We need the cloth-like piece that lies over the ring finger's middle knuckle in a powered glove, 20,000 a year. Put zero over the finger's base knuckle, 34.4 mm behind the middle one, x toward the tip and y toward the little finger. Seams join it to the pieces behind and ahead at x = 17.2 and 51.6; the one ahead is 26 mm wide. A stiff plate, 11.2 mm long and 13.5 mm wide, is sewn centrally across each seam. The border line toward the little finger runs from y = 12 at the rear to y = 11 at the front; the little finger's piece itself leaves that line about 4 mm behind the rear seam. The middle finger's piece borders it from y = -15.5 at the rear to about -18 beside the middle knuckle, where the two fingers part. The knuckle bends by 90 degrees, and a bellows overhead puts up to 14 N of lengthwise pull into the piece, which lies against skin.

With a stiff plate reaching 5.6 mm in from each seam, about 23 mm of free cloth is left in the middle, and that is where the knuckle bends it. The piece is 34.4 mm long, with the knuckle halfway.

Faced neoprene, 2 mm thick, is soft enough for a quarter turn over bare skin. At the front, the narrower end, the pull is 14 / (24 x 2) = 0.29 N/mm²; its stretch under that pull is to be tested.

The rear edge is about 27 mm wide. Toward the middle finger the side follows that finger's piece up to the parting, then curves in to meet the piece ahead. Toward the little finger it keeps inside the border line over its whole length, so it ends about 2 mm short of the next piece's corner; the plate across the seam carries the load there.

The outline is flat and is cut on a steel-rule die.

The part in FreeCAD (millimetres):

```python
"""Ring finger panel. Zero is on its outer face, over the finger's base knuckle, 34.4 mm behind the middle one."""

import math

import FreeCAD as App
import Part
from FreeCAD import Vector

CLOTH = 2
HAND_AXIS, CUFF = -22, -92
WRAP = [(-32, 32.5, 24.5), (-13, 24, 22.5), (0, 22, 22)]  # the little, ring and middle fingers' flats: roll, height at knuckles and at cuff
FINGER_WIDE = 26
SEAM_BEFORE = 7.5
FOLD, END_FOLD, SHORT, LONG = 2.3, 2.1, 7, 9  # the folds' pitch, the cone at each end, and how many folds the two bellows have
RING_IN = 0.7
SHORT_LINK = 15

# The ring finger
at, spread = Vector(-19, 7, 0), -14
links = (SHORT_LINK, SHORT_LINK)
left = [(-20, 22), (12, 18), (21, 12), (35, 11.5)]
right = [(-20, -22), (28, -21), (38, -16), (44, -14.5)]


def crease(a, b):
    """A point and the direction of the line where two planes meet."""
    a_dir, b_dir = (p.Rotation.multVec(Vector(0, 0, 1)) for p in (a, b))
    way = a_dir.cross(b_dir)
    high_a, high_b = a_dir.dot(a.Base), b_dir.dot(b.Base)
    point = (b_dir.cross(way) * high_a + way.cross(a_dir) * high_b) * (1 / way.dot(way))
    return point, way


def reach(point, way, along, value):
    """Where the line through point comes to `value` in the direction `along`."""
    return point + way * ((value - point.dot(along)) / way.dot(along))


def wrap_flats():
    """The wrap's outer faces, each with its zero at the knuckles, its x round the hand and its y toward the fingers."""
    planes = []
    for roll, at_knuckles, at_cuff in WRAP:
        out = Vector(math.sin(math.radians(roll)), 0, math.cos(math.radians(roll)))
        across = Vector(out.z, 0, -out.x)
        along = Vector(0, -CUFF, 0) + out * (at_knuckles - at_cuff)
        turn = App.Rotation(across, along, across.cross(along), "ZXY")
        planes.append(App.Placement(Vector(0, 0, HAND_AXIS) + out * at_knuckles, turn))
    return planes


def span(folds):
    """A bellows' length from ring to ring."""
    return (folds - 1) * FOLD + 2 * (END_FOLD + RING_IN)


def knuckles_of(links):
    """For each knuckle of a digit: x of its axis, and its bellows' folds."""
    folds = [SHORT] * len(links) + [LONG]
    places = [0]
    for long, before, after in zip(links, folds, folds[1:]):
        places.append(places[-1] + span(before) / 2 + long + span(after) / 2)
    return list(zip(places, folds))


seams = [x - span(folds) / 2 - SEAM_BEFORE for x, folds in knuckles_of(links)[1:]]

# The finger's outline
left, right = ([Vector(x, y, 0) for x, y in edge] + [Vector(seams[-1], side * FINGER_WIDE / 2, 0)]
               for edge, side in ((left, 1), (right, -1)))
lines, curves = [], []
for edge in (left, right):
    lines.append(Part.LineSegment(edge[0], edge[1]).toShape())
    curve = Part.BSplineCurve()
    curve.interpolate(Points=edge[1:], InitialTangent=edge[2] - edge[1], FinalTangent=Vector(1, 0, 0))
    curves.append(curve.toShape())
back = Part.LineSegment(right[0], left[0]).toShape()
front = Part.LineSegment(left[-1], right[-1]).toShape()
outline = Part.Face(Part.Wire([lines[0], curves[0], front, curves[1], lines[1], back]))
panel = outline.extrude(Vector(0, 0, -CLOTH))

# it stays inside the line where its flat meets its neighbour's, and starts at the seam
little, ring, middle = wrap_flats()
to_digit = (ring * App.Placement(at, App.Rotation(Vector(0, 0, 1), 90 - spread))).inverse()
corners = []
for other, ends in ((little, (seams[0], seams[1] + 10)), (middle, (seams[1] + 10, seams[0]))):
    point, way = crease(ring, other)
    a, b = to_digit.multVec(point), to_digit.multVec(point + way)
    for x in ends:
        corner = reach(a, b - a, Vector(1, 0, 0), x)
        corners.append(Vector(corner.x, corner.y, 1))
room = Part.Face(Part.makePolygon(corners + corners[:1])).extrude(Vector(0, 0, -CLOTH - 2))

result = panel.common(room)
Part.show(result)
```
